The wire feeder on our welding robot is live with the welding current, up to 350 A, while the steel bracket under it is earthed. Your piece goes between them and is all that keeps the two faces apart.

The feeder's foot is flat, 104 by 60 mm, with 8 mm corners. From its centre, four M6 screws stand 42 mm fore and aft and 18 mm to each side. They come up through the bracket in insulating bushes 12 mm across, which have 30 mm flanges under the bracket and reach 7 mm above the bracket's top, and are tightened to 4 N m, about 3.3 kN each. Metal dust and spatter settle around the foot, so I want at least 12 mm of surface between foot and bracket on the outside. The feeder must not work loose as the arm jerks. We use 1,500 a year.

Dust makes the path over the surface matter more than the thickness. An 8 mm plate that stands out 6 mm round the foot gives 6 + 8 = 14 mm, against the 12 asked for. Thickness alone would need 12 mm, and would lift the feeder higher on a jerking arm. The plate is thus 116 by 72 mm, with 14 mm corners.

Acetal insulates, takes up hardly any water and creeps little. The four screws press on it with about 13 kN, which would be 2.3 MPa if it spread evenly over the foot's 5,700 mm². The bracket is thin, though, and gathers the load round the screws. Over the 30 mm circle of each bush's flange, about 460 mm² of it under the foot, 3.3 kN makes about 7 MPa. That is still low for this plastic, so the joint should stay tight.

The piece is flat, so it is milled from plate, with no mould to pay for. Four 12.5 mm holes clear the barrels of the bushes, which end 1 mm below the foot. The clamping load thus goes through the flanges and the plate, never through the barrels. Inside the holes the path is 8 mm, but it is closed to dust.

CAD program (CadQuery, mm):

```python
"""Feeder insulator. Keeps the welding current out of the arm"""

import cadquery as cq

FEEDER_FEET = [(u, v) for u in (-42, 42) for v in (-18, 18)]
INSULATOR_T = 8
BUSH_HOLE = 12.5
INSULATOR_RIM, FEEDER_FOOT = 6, (104, 60)  # the insulator stands out round the foot: 14 of creepage

result = (
    cq.Workplane("XY")
    .rect(*(size + 2 * INSULATOR_RIM for size in FEEDER_FOOT))
    .extrude(INSULATOR_T)
    .edges("|Z")
    .fillet(14)
    .faces(">Z")
    .workplane(origin=(0, 0, INSULATOR_T))
    .pushPoints(FEEDER_FEET)
    .hole(BUSH_HOLE)
)
```
